Inside the hollow base of a robot, a loose bundle of leads 36 mm thick comes from the rear and turns up through the swing axis, where it twists by up to 150° either way. The part guides it on the axis in a rubber bush made for a 46 mm hole, and anchors it farther back by a bought clip with one M6 screw at x 20, y -185 mm from the axis; the clip's foot reaches 28 mm toward +x. It hangs from two posts with M6 threads at x ±100, y 0, whose faces look down, in a round room 280 mm across with a channel 210 mm wide toward -y; 200 a year, dry and out of sight.

Only the leads' weight and their twist load this part, so a flat sheet is enough. It is laser-cut from 3 mm DC01 and powder-coated.

The main strip is 224 by 80 mm. That leaves 12 mm beyond each post screw and 17 mm of sheet around the 46 mm hole for the bush. Both post holes are 6.6 mm, so the plate can be shifted slightly to centre the bush on the axis.

A tongue runs back to the clip and ends 14 mm behind its screw. It is 84 mm wide at the root, where the bundle's pull bends it most, and 58 mm at the end. It reaches to x 64, so the whole clip foot lies on metal. The outer corners are rounded by 8 to 12 mm, because leads are drawn past them by hand.

The part in CadQuery (millimetres):

```python
"""Harness plate."""

import cadquery as cq

CLEAR = {3: 3.4, 4: 4.5, 5: 5.5, 6: 6.6, 8: 9, 10: 11, 12: 13.5, 16: 17.5}
HARNESS_X = 100
HARNESS_T = 3
HARNESS_HOLE = 46
BUNDLE_CLIP_AT = (20, -185)

(x, y), w, h = BUNDLE_CLIP_AT, HARNESS_X + 12, HARNESS_HOLE / 2 + 17
tongue = [(x - 40, -h), (x - 14, y - 14), (x + 44, y - 14), (x + 44, -h)]

plate = (
    cq.Workplane("XY")
    .polyline([(w, -h), (w, h), (-w, h), (-w, -h), *tongue])
    .close()
    .extrude(HARNESS_T)
)

# tongue roots, tongue end, plate corners
plate = (
    plate.edges("|Z")
    .edges(cq.selectors.BoxSelector((x - 41, -h - 1, 0), (x + 45, -h + 1, HARNESS_T)))
    .fillet(10)
)
plate = plate.edges("|Z").edges("<Y").fillet(8)
plate = plate.edges("|Z").edges("<X or >X").fillet(12)

result = (
    plate.faces(">Z")
    .workplane(origin=(0, 0, 0))
    .hole(HARNESS_HOLE)
    .faces(">Z")
    .workplane(origin=(0, 0, 0))
    .pushPoints([(HARNESS_X, 0), (-HARNESS_X, 0), BUNDLE_CLIP_AT])
    .hole(CLEAR[6])
)
```
